An angle sensor on a servo motor is turned by hand to its zero and then has to stay there. Three small clamps do this, 120° apart.

About the shaft axis: the sensor's flange is 52.4 mm across and flush with the shield's face. Its body, 49 mm across, rises above that face. Around the flange the shield is cut 0.5 mm deep, out to 67 mm diameter; beyond that is the full face. An M3 x 8 screw for each clamp goes into a thread on a 60 mm circle, 7.5 mm deep. A cover's wall begins at radius 36.5.

With the screws loose the sensor must turn freely, and with them tight it must not creep under vibration. The place is warm and closed. The motor is built 3,000 times a year. That makes 9,000 clamps a year.

The clamp is a small bridge. Its inner edge rests on the sensor's flange, its outer edge on the shield beyond the relief, and the screw pulls in the middle. About half of the screw's force therefore reaches the sensor.

It is a 12 mm disc with one side cut flat, 5.2 mm from the screw. The flat lies along the sensor's body with 0.3 mm to spare, and keeps the clamp from turning with its screw. It laps the flange by 1.4 mm. The outer edge reaches radius 36, which gives 2.5 mm of bearing on the shield and stays inside the cover.

S355 steel, 2.5 mm thick, is stiff over so short a span, and leaves 5 mm of the screw in its thread, below the relief. At 9,000 a year a small progressive die pierces the 3.4 mm hole and blanks the outline. Zinc plating keeps rust away.

CAD program (FreeCAD, mm):

```python
"""Resolver claw: the clamp for the angle sensor.

The origin is on the screw's axis, at the underside. The shaft's axis is parallel to z, at x = -30.
"""

import math
import FreeCAD as App
import Part
from FreeCAD import Vector

CLEARANCE = {3: 3.4, 4: 4.5, 6: 6.6}
CLAW_M = 3
CLAW_D, CLAW_REACH, CLAW_T = 12, 5.2, 2.5


def claw_outline():
    r = CLAW_D / 2
    # centre of the upper corner's fillet, and where it meets the flat and the round
    cx = -CLAW_REACH + CLAW_T
    cy = math.sqrt((r - CLAW_T) ** 2 - cx ** 2)
    tx, ty = cx * r / (r - CLAW_T), cy * r / (r - CLAW_T)
    # middle of the fillet's arc
    a = (math.pi + math.atan2(cy, cx)) / 2
    mx, my = cx + CLAW_T * math.cos(a), cy + CLAW_T * math.sin(a)

    outline = Part.Wire([
        # the flat lies along the resolver's body
        Part.LineSegment(Vector(-CLAW_REACH, cy, 0), Vector(-CLAW_REACH, -cy, 0)).toShape(),
        Part.Arc(Vector(-CLAW_REACH, -cy, 0), Vector(mx, -my, 0), Vector(tx, -ty, 0)).toShape(),
        Part.Arc(Vector(tx, -ty, 0), Vector(r, 0, 0), Vector(tx, ty, 0)).toShape(),
        Part.Arc(Vector(tx, ty, 0), Vector(mx, my, 0), Vector(-CLAW_REACH, cy, 0)).toShape(),
    ])
    return Part.Face(outline)


claw = claw_outline().extrude(Vector(0, 0, CLAW_T))
claw = claw.cut(Part.makeCylinder(CLEARANCE[CLAW_M] / 2, CLAW_T + 2, Vector(0, 0, -1)))

result = claw
Part.show(result)
```
